On a transport vehicle, a lead screw under a covered slot moves a heavy support along the deck, and this piece carries the thrust up through the slot. Let Z 0 be the support's flat underside, where three M8 screws come down from above at Y -35, 0 and 35, with Y along the travel. The nut's steel yoke has its flat top, 100 mm long in Y, at Z -42, and the screw's axis is at Z -83. Thrust reaches 8 kN either way. Two rubber lips narrow the slot; their edges are 11 mm apart and each may be pushed aside by up to 3 mm. 30 a year.

The lips allow 17 mm across the slot at most. A 15 mm blade pushes each aside by 2 mm, so both lie against its flanks, and still has 3.5 mm of steel beside an M8 thread at its nominal diameter. The slot is not sealed: ahead of the blade and behind it, the 11 mm between the lips stays open.

Square ends would be 15 mm wide, and on every move the leading one would run 2 mm into the edge of each lip and could cut it. So the four upright edges have a bevel of 3 mm across the slot and 10 mm along it. Each end is 9 mm wide and slips in between the lips with 1 mm to spare on either side, and the bevel then spreads them.

Along the travel I use the yoke's full 100 mm, because that is the way the load bends it. At the top joint, 8 kN x 83 mm on a 15 x 100 section gives 27 MPa, and 30 MPa with the ends bevelled, so plain S235 will do.

It is a 42 mm length sawn from 100 x 15 flat bar, milled to the bevels and welded upright on the yoke. The three M8 holes are tapped 24 mm deep after welding, so that they line up with the support. Zinc plating keeps rust off the faces where the rubber rubs.

The model, in FreeCAD:

```python
"""Nut blade. Z 0 is its foot on the yoke; the support's underside is at Z 42."""

import FreeCAD as App
import Part
from FreeCAD import Vector

DECK = 400
DECK_T = 5
WEB_T = 8
BEDDING_T = 5
TOP = DECK - DECK_T
GUIDE_H = 70
RAIL_PAD_T = 15
RAIL_Z = TOP + RAIL_PAD_T + BEDDING_T
LEAD_Z = 400
NUT_L = 100
NUT_H = 52
NUT_PLAY = (2, 0.15, 7)  # each way in its yoke, along X, Y and Z: the nut rides on the screw, and its lugs pass only thrust to the support
YOKE_Z = (-35, NUT_H / 2 + NUT_PLAY[2])
BLADE_Z = LEAD_Z + YOKE_Z[1] + WEB_T
BASE_SEAT = 2
SUPPORT_Z = RAIL_Z + GUIDE_H - BASE_SEAT
BLADE_BOLTS = (-35, 0, 35)
BEVEL = (3, 10)  # across the slot and along it: the ends slip in between the lips, which are 11 apart
PITCH = {3: 0.5, 4: 0.7, 5: 0.8, 6: 1, 8: 1.25, 10: 1.5, 12: 1.75, 16: 2, 22: 1.5}
TAP_DRILL = {3: 2.5, 4: 3.3, 5: 4.2, 6: 5, 8: 6.8, 10: 8.5, 12: 10.2, 16: 14, 22: 20.5}


def tap(shape, points, size, depth):
    """Blind tapped holes, drilled three pitches deeper than the thread."""
    core, deep = TAP_DRILL[size] / 2, depth + 3 * PITCH[size]
    for p in points:
        thread = Part.makeCylinder(size / 2, depth, p - Vector(0, 0, depth))
        drill = Part.makeCylinder(core, deep - depth, p - Vector(0, 0, deep))
        tip = Part.makeCone(0, core, 0.6 * core, p - Vector(0, 0, deep + 0.6 * core))
        shape = shape.cut(thread.multiFuse([drill, tip]))
    return shape


side, end = 15 / 2, NUT_L / 2
outline = [(side, BEVEL[1] - end), (side, end - BEVEL[1]), (side - BEVEL[0], end), (BEVEL[0] - side, end),
           (-side, end - BEVEL[1]), (-side, BEVEL[1] - end), (BEVEL[0] - side, -end), (side - BEVEL[0], -end)]
profile = Part.Face(Part.makePolygon([Vector(x, y, 0) for x, y in outline + outline[:1]]))
blade = profile.extrude(Vector(0, 0, SUPPORT_Z - BLADE_Z))
blade = tap(blade, [Vector(0, y, SUPPORT_Z - BLADE_Z) for y in BLADE_BOLTS], 8, 24)

result = blade
Part.show(result)
```
